Twenty covers a year are wanted for the electronics bays on top of an aircraft's hub, where rain falls straight on them. The bay's opening is 206 x 222 mm with 22 mm corners, in a flat skin on which the cover bears; from its centre, M4 threads lie at 50 mm across and 106 mm along, and at 98 mm across and 55 mm along, in all four quadrants, on a ledge 10 mm wide and 1.5 mm below the skin's top, with a soft gasket 2 mm thick. The cover also carries an 80 g antenna with a 22 mm threaded barrel and a nut, 20 mm along from the centre, and it comes off for service.

Little force acts here: an antenna of 80 g and a gasket to hold down. A flat sheet of 1.5 mm 5052-H32, laser-cut and painted, is enough, and it needs no bend or tool.

The sheet is 218 x 234 mm with 28 mm corners, so it laps the skin by 6 mm all round. That lap is a metal stop at the edge, but the screws stand 5 mm inside the opening, over a gap of 1.5 mm that only the gasket fills: drawn tight, they dish the sheet and crush the gasket. So each screw gets a metal spacer between lid and ledge, 1.5 mm long, 4.3 mm in bore and 6 mm outside, and the gasket's designer is asked for a 6 mm hole for each of the eight. The lap also carries rain past the edge of the opening.

Eight holes of 4.5 mm leave 0.5 mm for the M4 screws to find their threads. A 22.4 mm hole takes the antenna's barrel, which is clamped by its nut from below. Neither this hole, which leaves 0.2 mm all round the barrel, nor the screws' threads keep rain out by themselves: so a flat rubber ring, 22 mm in bore, 30 mm outside and 1 mm thick, lies under the antenna's head, and the screws get thread locker each time they go in. The antenna then lifts off together with the lid, so its leads need enough slack to be unplugged.

The model, in FreeCAD, is of the sheet alone; the eight spacers and the antenna's rubber ring are supplied with it:

```python
"""Hub lid."""

import FreeCAD as App
import Part
from FreeCAD import Vector

SKIN_T = 1.5
PANEL_HOLE = 22.4
FRAME_W = 10
COVER_LAP = 6
TRAY_L = 180
TRAY_W = 196
LID_SCREW, ANTENNA_AT = (50, 55), (0, 20)
CLEAR = {3: 3.4, 4: 4.5, 5: 5.5, 6: 6.6, 8: 9, 10: 11, 12: 12.2}


def both(half):
    """An outline from its half on the + side of the first axis."""
    return [*half, *((-p[0], *p[1:]) for p in reversed(half) if p[0])]


def flanks(half):
    """An outline from its half on the + side of the second axis."""
    return [*half, *((p[0], -p[1], *p[2:]) for p in reversed(half) if p[1])]


LID_RECESS = (TRAY_L + 6 + 2 * FRAME_W, TRAY_W + 6 + 2 * FRAME_W)
LID_SCREWS = both(flanks([(LID_SCREW[0], (LID_RECESS[1] - FRAME_W) / 2), ((LID_RECESS[0] - FRAME_W) / 2, LID_SCREW[1])]))

length = LID_RECESS[0] + 2 * COVER_LAP
width = LID_RECESS[1] + 2 * COVER_LAP
piece = Part.makeBox(length, width, SKIN_T, Vector(-length / 2, -width / 2, 0))
corners = [e for e in piece.Edges if e.BoundBox.ZLength > SKIN_T / 2]
piece = piece.makeFillet(22 + COVER_LAP, corners)

# a spacer under each, and thread locker against rain
holes = [Part.makeCylinder(CLEAR[4] / 2, SKIN_T + 2, Vector(x, y, -1)) for x, y in LID_SCREWS]
# closed by a rubber ring under the antenna's head
holes.append(Part.makeCylinder(PANEL_HOLE / 2, SKIN_T + 2, Vector(*ANTENNA_AT, -1)))
piece = piece.cut(holes)

result = piece
Part.show(result)
```
